This housing joins a welding robot's lower arm to its forearm; its weight loads the shoulder. Measure from the elbow axis (y), x forward, z up. The elbow reducer has a 158 mm body and twelve M8 on 175 mm, seated at y −107; its motor, with a 110 mm spigot and four M8 on 145 mm, sits at y −30. The roll reducer's axis lies along x at z 225: 140 mm body, twelve M6 on 158 mm, seated at x 236. Its 80 mm square motor, with a 70 mm spigot and four 6.6 mm holes on 90 mm, has its flange at x 98, y 61, z 141, and drives a belt at x 139 that needs tensioning. A wire feeder, 10 kg with its bracket, stands on four M8, 48 × 44 mm apart, round x −86, y −32, z 103. Two rubber stops on M12 seat at y −107, at x 166, z 99 and x −12, z 141. The roll stop sits on two M6 at x 256, y ±14, z 123, the belt cover on four M5 at x 128, and two cable clips on M6 at x 84, y −96, z 169 and 230. The elbow's gear room needs an M6 grease nipple and vent screw, its motor's cables a way in from above, its zero a 6 mm pin hole at x 0, z −114, and the roll axis a zero mark. Peaks are 1,350 N·m at the elbow and 210 in roll. Dusty; 1,000 a year.

Weight counts here, so the casing is A356, sand cast with 8 mm walls and milled from four sides.

Two round housings, each 200 mm across, hold the reducers at right angles, and a hollow gusset joins them. Its inside opens into the belt room. The seat for the elbow motor's spigot is bored right through from the reducer's side, in the same set-up as the reducer's register, so that pinion and reducer share one axis.

The roll motor is held by M5 screws in its 6.6 mm holes. That gives 0.8 mm of movement each way, and a 73 mm opening round its 70 mm spigot lets the belt be tensioned.

At 1,350 N·m each M8 of the elbow reducer carries 1,350 / 0.0875 / 12 = 1.3 kN in shear, which clamping friction holds. A side wing backs the rubber stops, and a table on two webs carries the feeder.

The part in build123d (millimetres):

```python
"""Elbow casing."""

import functools
import math
from collections import namedtuple
from build123d import *

ROLL_OFFSET = 225
PITCH = {3: 0.5, 4: 0.7, 5: 0.8, 6: 1, 8: 1.25, 10: 1.5, 12: 1.75, 16: 2}  # ISO 261
WASHER = {5: (5.3, 10, 1), 6: (6.4, 12, 1.6)}  # ISO 7089: bore, outside, thickness
STOCK = 3  # left on a casting where it is machined
LARGEST_POINTED = 25
LEAD_IN = 0.6
RIM_BEVEL, CAST_EDGE = 1, 2  # break a casting's faced rims and its raw edges
DRILL_POINT = 140
Bolts = namedtuple("Bolts", "plane points size length grip")
Holes = namedtuple("Holes", "plane points d depth tap through ream", defaults=(False, True, False))
Seat = namedtuple("Seat", "plane d height cored mouth", defaults=(STOCK, 0, 0))
BackFace = namedtuple("BackFace", "plane d cored height", defaults=(STOCK,))
Pad = namedtuple("Pad", "plane length width height radius", defaults=(STOCK, 0))
Slot = namedtuple("Slot", "plane length width depth")
Clip = namedtuple("Clip", "plane d screw_length", defaults=(10,))


def level(z, x=0, y=0, way=1):
    """A plane square to z, looking up or down."""
    return Plane((x, y, z), x_dir=(1, 0, 0), z_dir=(0, 0, way))


def across(y, x=0, z=0, way=1):
    """A plane square to y, looking left or right."""
    return Plane((x, y, z), x_dir=(1, 0, 0), z_dir=(0, way, 0))


def ahead(x, y=0, z=0, way=1):
    """A plane square to x, looking forward or back."""
    return Plane((x, y, z), x_dir=(0, 1, 0), z_dir=(way, 0, 0))


def moved(plane, x=0, y=0, z=0, turn=0):
    return Plane(plane.location * Pos(x, y, z) * Rot(0, 0, turn))


def flipped(plane, z=0):
    return Plane(plane.location * Pos(0, 0, z) * Rot(180, 0, 0))


def polar(r, angle):
    return r * math.cos(math.radians(angle)), r * math.sin(math.radians(angle))


def circle_of(d, count, first=0):
    return [polar(d / 2, first + 360 * k / count) for k in range(count)]


def corners(length, width, x=0, y=0):
    return [(x + i * length / 2, y + j * width / 2) for i, j in ((1, 1), (-1, 1), (-1, -1), (1, -1))]


def outline(points):
    """A polygon; a third number rounds that corner."""
    with BuildSketch() as sketch:
        Polygon(*[p[:2] for p in points], align=None)
        for x, y, radius in (p for p in points if len(p) == 3):
            fillet(sketch.vertices().sort_by_distance((x, y, 0))[0], radius)
    return sketch.sketch


def oblong(x0, x1, y0, y1, radius=0):
    return outline([(x, y, radius) if radius else (x, y) for x, y in ((x0, y0), (x1, y0), (x1, y1), (x0, y1))])


def circles(d, points=((0, 0),)):
    with BuildSketch() as sketch:
        with Locations(*points):
            Circle(d / 2)
    return sketch.sketch


def slot(length, width):
    with BuildSketch() as sketch:
        SlotOverall(length, width)
    return sketch.sketch


CUT = Mode.SUBTRACT


def slab(sketch, z0, z1, plane=Plane.XY, mode=Mode.ADD, edge=0):
    """Extrudes a sketch between two heights over a plane; edge rounds both rims."""
    with BuildPart() as piece:
        extrude(plane.offset(z0) * sketch, amount=z1 - z0, dir=plane.z_dir)
        if edge:
            rims = piece.edges().group_by(Axis(plane.origin, plane.z_dir))
            fillet(rims[0] + rims[-1], edge)
    add(piece.part, mode=mode)


def sideways(sketch, y0, y1, mode=Mode.ADD, edge=0):
    """Extrudes a side view (x, z) from y0 to y1."""
    slab(sketch, -y1, -y0, Plane.XZ, mode, edge)


def disc(d, z0, z1, plane=Plane.XY, mode=Mode.ADD, at=((0, 0),)):
    slab(circles(d, at), z0, z1, plane, mode)


def turned(profile, plane=Plane.XY, mode=Mode.ADD, at=((0, 0),)):
    """Revolves a profile of (diameter, height) points about a plane's normal."""
    with BuildPart() as piece:
        revolve(Plane.XZ * outline([(d / 2, *rest) for d, *rest in profile]), axis=Axis.Z)
    add([plane.location * Pos(x, y) * piece.part for x, y in at], mode=mode)


def blend(radius):
    """Fillets the seam that the last feature made."""
    fillet(edges(Select.NEW), radius)


def bevel_rim(face, d, side=1):
    """Bevels a casting's round rim, outside (1) or inside (-1), so that its facing runs out in a chamfer."""
    turned([(d - 2 * side * (STOCK + RIM_BEVEL), STOCK), (d + side, STOCK), (d + side, -RIM_BEVEL - 0.5)], face, CUT)


def tapped(bolts, through=0):
    """The threads for bolts: blind, or through a wall of that thickness."""
    depth = through or math.ceil(bolts.length - bolts.grip + 1.5 * PITCH[bolts.size])
    return Holes(bolts.plane.offset(-bolts.grip), bolts.points, bolts.size, depth, True, bool(through))


def on(plane, feature):
    """A feature of a unit, seen from the link on which the unit sits at plane."""
    return feature._replace(plane=Plane(plane.location * feature.plane.location))


def drill_depth(holes):
    return holes.depth + 2 * PITCH[holes.d] if holes.tap else holes.depth


def machine(*cuts):
    """Cuts seats, facings, slots and holes."""
    for cut in cuts:
        if isinstance(cut, Pad):
            slab(oblong(-cut.length / 2, cut.length / 2, -cut.width / 2, cut.width / 2, cut.radius), 0, cut.height, cut.plane, CUT)
        elif isinstance(cut, Seat) and cut.mouth:
            turned([(0, 0), (cut.d, 0), (cut.d, cut.mouth - LEAD_IN), (cut.d + 2 * LEAD_IN, cut.mouth), (0, cut.mouth)], cut.plane, CUT)
        elif isinstance(cut, Seat):
            disc(cut.d, 0, cut.height, cut.plane, CUT)
        elif isinstance(cut, Slot):
            slab(slot(cut.length, cut.width), -cut.depth, 0, cut.plane, CUT)
            extrude(cut.plane * slot(cut.length + 2 * LEAD_IN, cut.width + 2 * LEAD_IN), amount=-LEAD_IN, taper=45, mode=CUT)
        elif isinstance(cut, BackFace):
            disc(cut.d, -cut.height, 0, cut.plane, CUT)
        elif cut.through or cut.d > LARGEST_POINTED:
            disc(cut.d, -cut.depth, 0, cut.plane, CUT, cut.points)
        else:
            core, deep = cut.d - PITCH[cut.d] if cut.tap else cut.d, drill_depth(cut)
            thread = [(cut.d, -cut.depth), (core, -cut.depth)] if cut.tap else []
            turned([(0, 0), (cut.d, 0), *thread, (core, -deep), (0, -deep - core / 2 / math.tan(math.radians(DRILL_POINT / 2)))], cut.plane, CUT, cut.points)


def clip_bolt(clip):
    return Bolts(clip.plane.offset(2), [(0, 0)], 6, clip.screw_length, 2)


def stud_hole(plane, size, depth, through=False):
    return Holes(plane, [(0, 0)], size, depth, True, through)


def pin_hole(plane, d, depth, through=False):
    return Holes(plane, [(0, 0)], d, depth, False, through, True)


def zero_hole(plane, depth, through=False):
    """A main axis stands at zero when a 6 mm gauge pin passes through one link into the next."""
    return pin_hole(plane, 6, depth, through)


def zero_mark(plane):
    """Two of these face each other when a wrist axis is within a motor's turn of zero; the encoder gives the rest."""
    return Holes(plane, [(0, 0)], 3, 1, False, False)


Cyclo = namedtuple("Cyclo", "flange bolt_circle screw body carrier length cheek bearing bore pin_circle pins pin_d throw window module sun planet out_circle out_screw seat")
ELBOW_CYCLO = Cyclo(flange=190, bolt_circle=175, screw=8, body=158, carrier=128, length=60, cheek=24, bearing=(11, 12), bore=24, pin_circle=140, pins=40, pin_d=6,
                    throw=1.1, window=27, module=1.25, sun=17, planet=43, out_circle=108, out_screw=10, seat=43)
CASE_FLANGE = 20


def register_depth(c):
    return c.length - c.seat + 2


def case_bolts(c):
    return Bolts(flipped(Plane.XY, c.seat - CASE_FLANGE), circle_of(c.bolt_circle, 12, 15), c.screw, 35, CASE_FLANGE)


def case_register(seat, c):
    depth = register_depth(c)
    return Seat(seat.offset(-depth), c.body, depth, c.body - 18, depth)


def motor_register(mount, m, wall, cored):
    """It is bored right through from the reducer's side, in one set-up with the reducer's own."""
    return Seat(flipped(mount, STOCK), m.spigot, wall + STOCK, cored, wall + STOCK)


def cored_register(z, c):
    """The start of a gear room's profile, from the case's seat at z to the ledge behind the register."""
    floor = z + register_depth(c)
    return [(0, z - STOCK), (c.body - 2 * STOCK, z - STOCK), (c.body - 2 * STOCK, floor - STOCK), (c.body - 18, floor - STOCK), (c.body - 18, floor + 6, 3)]


Servo = namedtuple("Servo", "square flange spigot bolt_circle screw shaft shaft_length end_screw stack brake length cap box")
TURN_MOTOR = Servo(square=130, flange=12, spigot=110, bolt_circle=145, screw=8, shaft=22, shaft_length=45, end_screw=5, stack=165, brake=220, length=262, cap=104, box=42)
ELBOW_MOTOR = TURN_MOTOR._replace(stack=105, brake=135, length=168, box=22)
ROLL_MOTOR = Servo(square=80, flange=8, spigot=70, bolt_circle=90, screw=6, shaft=14, shaft_length=45, end_screw=0, stack=70, brake=104, length=132, cap=70, box=10)


def motor_bolts(m, thread=None):
    return Bolts(Plane.XY.offset(m.flange), circle_of(m.bolt_circle, 4, 45), m.screw, m.flange + thread if thread else 5 * math.ceil((m.flange + 1.4 * m.screw) / 5), m.flange)


def octagon(width, height, corner, radius=4):
    x, y = width / 2, height / 2
    return outline([(i * a, j * b, radius) for i, j in ((1, 1), (-1, 1), (-1, -1), (1, -1)) for a, b in ((x, y - corner), (x - corner, y))[::i * j]])


Belt = namedtuple("Belt", "teeth driver driven")
ROLL_BELT = Belt(81, 30, 48)
BELT_PITCH = 5


def pitch_radius(teeth):
    return teeth * BELT_PITCH / math.tau


def belt_span(belt):
    """The distance between the pulleys, and the angle by which the runs close."""
    r1, r2, slant = pitch_radius(belt.driver), pitch_radius(belt.driven), 0
    for _ in range(20):
        span = (belt.teeth * BELT_PITCH - r1 * (math.pi + 2 * slant) - r2 * (math.pi - 2 * slant)) / (2 * math.cos(slant))
        slant = math.asin((r1 - r2) / span)
    return span, slant


BUFFER_HEIGHT = 30
VENT_FACING = 22  # the spot face under a vent screw
ELBOW_FACE_Y = -150
ELBOW_ZERO = (0, -114)  # from the elbow's axis, forward and up
CASING_WALL, CASING_NEAR, CASING_FAR = 8, 50, -62
ELBOW_BARREL_D, ELBOW_WELL_D, ELBOW_MOTOR_Y = 200, 182, -30
ELBOW_CASE = across(ELBOW_FACE_Y)
ELBOW_SEAT = flipped(ELBOW_CASE, ELBOW_CYCLO.seat)
ELBOW_MOUNT = moved(across(ELBOW_MOTOR_Y), turn=180)
GUSSET = [(20, -92), (100, -86, 60), (214, -20, 70), (214, 170), (120, 170), (102, 84, 20), (20, 60)]
ROLL_AXIS = ahead(0, 0, ROLL_OFFSET)
ROLL_HOUSING_D, ROLL_REAR, ROLL_NECK, ROLL_SEAT_X, ROLL_NOSE = 200, 128, 184, 236, 256
ROLL_SEAT = ROLL_AXIS.offset(ROLL_SEAT_X)
ROLL_FLANGE = 175
ROLL_BODY = 140
ROLL_CASE_BOLTS = Bolts(Plane.XY.offset(14), circle_of(158, 12, 15), 6, 25, 14)
ROLL_MOTOR_WAY = -54  # from the roll axis
ROLL_MOTOR_AT = polar(belt_span(ROLL_BELT)[0], ROLL_MOTOR_WAY)
ROLL_MOTOR_X = 98
BLOCK = 94
ROLL_MOUNT = moved(flipped(moved(ROLL_AXIS, *ROLL_MOTOR_AT), ROLL_MOTOR_X), turn=90)
ROLL_MOTOR_BOLTS = Bolts(level(ROLL_MOTOR.flange + WASHER[5][2]), motor_bolts(ROLL_MOTOR).points, 5, 20, ROLL_MOTOR.flange + WASHER[5][2])
BELT_COVER_FACE = flipped(ROLL_AXIS, ROLL_REAR)
BELT_COVER_BOLTS = Bolts(Plane.XY.offset(2), [polar(89, a) for a in (-15, -65, -115, -165)], 5, 12, 2)
ROLL_STOP_BOLTS = Bolts(ROLL_AXIS.offset(ROLL_NOSE + 8), [(-14, -102), (14, -102)], 6, 20, 8)
ROLL_ZERO = level(ROLL_OFFSET + ROLL_HOUSING_D / 2 + 6, 212)
FEEDER_PAD = level(103, -78, -32)
BRACKET_BOLTS = Bolts(FEEDER_PAD.offset(6), corners(48, 44, -8), 8, 20, 6)
ELBOW_STOPS = Bolts(ELBOW_SEAT.offset(BUFFER_HEIGHT), [(166, 99), (-12, 141)], 12, 50, BUFFER_HEIGHT)
CASING_CLIPS = [Clip(moved(ahead(84, -96, 169, -1), turn=-90), 20), Clip(moved(ahead(84, -96, 230, -1), turn=90), 14)]
CASING_GREASE, CASING_VENT = (Plane(across(-66).location * Rot(0, 0, angle) * ahead(ELBOW_BARREL_D / 2 + 2).location) for angle in (125, 180))
CASING_CUTS = [Seat(ELBOW_SEAT, ELBOW_BARREL_D + 4, cored=ELBOW_CYCLO.body - 6),
               case_register(ELBOW_SEAT, ELBOW_CYCLO), zero_hole(moved(ELBOW_SEAT, *ELBOW_ZERO, -2), 14, True),
               on(ELBOW_CASE, tapped(case_bolts(ELBOW_CYCLO))),
               Seat(ELBOW_MOUNT, 174, cored=104),
               motor_register(ELBOW_MOUNT, ELBOW_MOTOR, 14, 104),
               on(ELBOW_MOUNT, tapped(motor_bolts(ELBOW_MOTOR), 14)),
               Seat(ROLL_AXIS.offset(ROLL_NOSE), 240, cored=ROLL_FLANGE),
               Seat(ROLL_SEAT, ROLL_FLANGE + 3, cored=ROLL_BODY - 6),
               Seat(ROLL_SEAT.offset(-15), ROLL_BODY, 15, ROLL_BODY - 6, 15),
               on(ROLL_SEAT, tapped(ROLL_CASE_BOLTS, 14)), tapped(ROLL_STOP_BOLTS),
               Pad(ROLL_MOUNT, ROLL_MOTOR.square - 2, 108, radius=32), Seat(CASING_VENT, VENT_FACING)]
CASING_HOLES = [on(BELT_COVER_FACE, tapped(BELT_COVER_BOLTS)), tapped(BRACKET_BOLTS, 16), on(ROLL_MOUNT, tapped(ROLL_MOTOR_BOLTS, 12)), tapped(ELBOW_STOPS),
                *[tapped(clip_bolt(c), 12) for c in CASING_CLIPS], *[stud_hole(plane, 6, 14, True) for plane in (CASING_GREASE, CASING_VENT)], zero_mark(ROLL_ZERO)]


def casing_rooms():
    """The belt room, and the hollow of the gusset that opens into it."""
    y, z = ROLL_MOTOR_AT
    half = BLOCK / 2 - CASING_WALL
    with BuildPart() as room:
        sideways(offset(outline(GUSSET), -CASING_WALL, mode=Mode.PRIVATE), CASING_FAR + CASING_WALL, CASING_NEAR - 2 - CASING_WALL, edge=4)
        disc(ELBOW_BARREL_D - 1, -120, 60, across(0), CUT)
        slab(circles(170) - circles(18, [(x, -y) for x, y in BELT_COVER_BOLTS.points]), ROLL_REAR, ROLL_NECK + 10, ROLL_AXIS)
        turned([(0, ROLL_REAR + 20), (184, ROLL_REAR + 20, 5), (184, ROLL_NECK - 14, 5), (170, ROLL_NECK - 6), (170, ROLL_NECK + 6), (184, ROLL_NECK + 14, 5), (184, ROLL_SEAT_X - 14, 5), (0, ROLL_SEAT_X - 14)], ROLL_AXIS)
        slab(oblong(y - half, y + half, z - half, z + half, 12), ROLL_MOTOR_X + 12, 202, ROLL_AXIS, edge=3)
    return room.part


@functools.cache
def casing_casting():
    far, (y, z) = ELBOW_SEAT.origin.Y, ROLL_MOTOR_AT
    with BuildPart() as casing:
        turned([(0, far - STOCK), (ELBOW_BARREL_D, far - STOCK), (ELBOW_BARREL_D, CASING_NEAR, 4), (0, CASING_NEAR)], across(0))
        bevel_rim(ELBOW_SEAT, ELBOW_BARREL_D)
        sideways(outline(GUSSET), CASING_FAR, CASING_NEAR - 2, edge=10)
        blend(6)
        turned([(0, ROLL_REAR), (ROLL_HOUSING_D, ROLL_REAR, 4), (ROLL_HOUSING_D, ROLL_NECK - 6, 5), (ROLL_HOUSING_D - 15, ROLL_NECK, 3), (ROLL_HOUSING_D, ROLL_NECK + 6, 5),
                (ROLL_HOUSING_D, ROLL_NOSE + STOCK, 6), (0, ROLL_NOSE + STOCK)], ROLL_AXIS)
        slab(oblong(y - BLOCK / 2, y + BLOCK / 2, z - BLOCK / 2, z + BLOCK / 2, 20), ROLL_MOTOR_X + 1, 210, ROLL_AXIS, edge=5)
        blend(2.5)
        slab(octagon(ROLL_MOTOR.square - 4, ROLL_MOTOR.square - 4, 9) - oblong(-16, 16, -40, 40) - oblong(-40, 40, -16, 16), -4, STOCK, ROLL_MOUNT)
        slab(oblong(-26, 26, -112, -90, 8), ROLL_NOSE - 26, ROLL_NOSE + STOCK, ROLL_AXIS)  # lug for the roll stop
        turned([(0, -10), (28, -10), (24, 6, 3), (0, 6)], ROLL_ZERO.offset(-6))  # boss for the zeroing mark
        slab(outline([(-16, 22), (-9, -10, 8), (9, -10, 8), (16, 22)]), -16, -2, moved(ELBOW_SEAT, *ELBOW_ZERO), edge=CAST_EDGE)  # lug for the zeroing pin
        # the feeder's table on two webs
        slab(oblong(-46, 50, -36, 36, 8), -16, 0, FEEDER_PAD, edge=CAST_EDGE)
        for web in (-65, -7):
            sideways(outline([(-120, 90), (-86, 40), (-40, 80), (-40, 90)]), web, web + CASING_WALL, edge=CAST_EDGE)
        # the wing that carries the elbow's stops and the cable clips
        sideways(outline([(-22, 90), (60, 70), (187, 76, 16), (187, 122, 16), (100, 172, 10), (-36, 172, 20)]), -72, -60, edge=CAST_EDGE + 0.5)
        slab(outline([(-64, 110), (-106, 140, 10), (-106, 240, 9), (-86, 240, 9), (-64, 168)]), 84, 96, Plane.YZ, edge=CAST_EDGE)
        turned([(0, -40), (36, -40), (32, 0), (0, 0)], ELBOW_SEAT, at=ELBOW_STOPS.points)
        slab(oblong(-20, 0, 94, 134), -40, -4, ELBOW_SEAT)
        disc(18, -8, 0, CASING_GREASE)
        disc(18, -8, STOCK, CASING_VENT)
        add(casing_rooms(), mode=CUT)
        disc(ROLL_MOTOR.spigot + 3, -14, STOCK, ROLL_MOUNT, CUT)  # the spigot's play tensions the belt
        slab(oblong(-24, 24, -22, 12, 10), 80, 104, mode=CUT)  # window for the elbow motor's cables
        turned([(0, ROLL_SEAT_X - 20), (ROLL_BODY - 6, ROLL_SEAT_X - 20), (ROLL_BODY - 6, ROLL_SEAT_X + STOCK), (174, ROLL_SEAT_X + STOCK), (175, ROLL_SEAT_X - 1), (182, ROLL_SEAT_X - 1, 2),
                (183, ROLL_NOSE + STOCK), (0, ROLL_NOSE + STOCK)], ROLL_AXIS, CUT)
        bevel_rim(ROLL_AXIS.offset(ROLL_NOSE), 183, -1)
        turned([*cored_register(far, ELBOW_CYCLO), (182, far + register_depth(ELBOW_CYCLO) + 6, 6), (182, ELBOW_MOTOR_Y - 14, 6), (104, ELBOW_MOTOR_Y - 14),
                (104, ELBOW_MOTOR_Y + STOCK), (170, ELBOW_MOTOR_Y + STOCK), (171, ELBOW_MOTOR_Y - 1), (ELBOW_WELL_D - 2, ELBOW_MOTOR_Y - 1, 3), (ELBOW_WELL_D, CASING_NEAR - RIM_BEVEL),
                (ELBOW_WELL_D + 2 * RIM_BEVEL, CASING_NEAR), (0, CASING_NEAR)], across(0), CUT)
    return casing.part


with BuildPart() as casing:
    add(casing_casting())
    machine(*CASING_CUTS, *CASING_HOLES)

result = casing.part
```
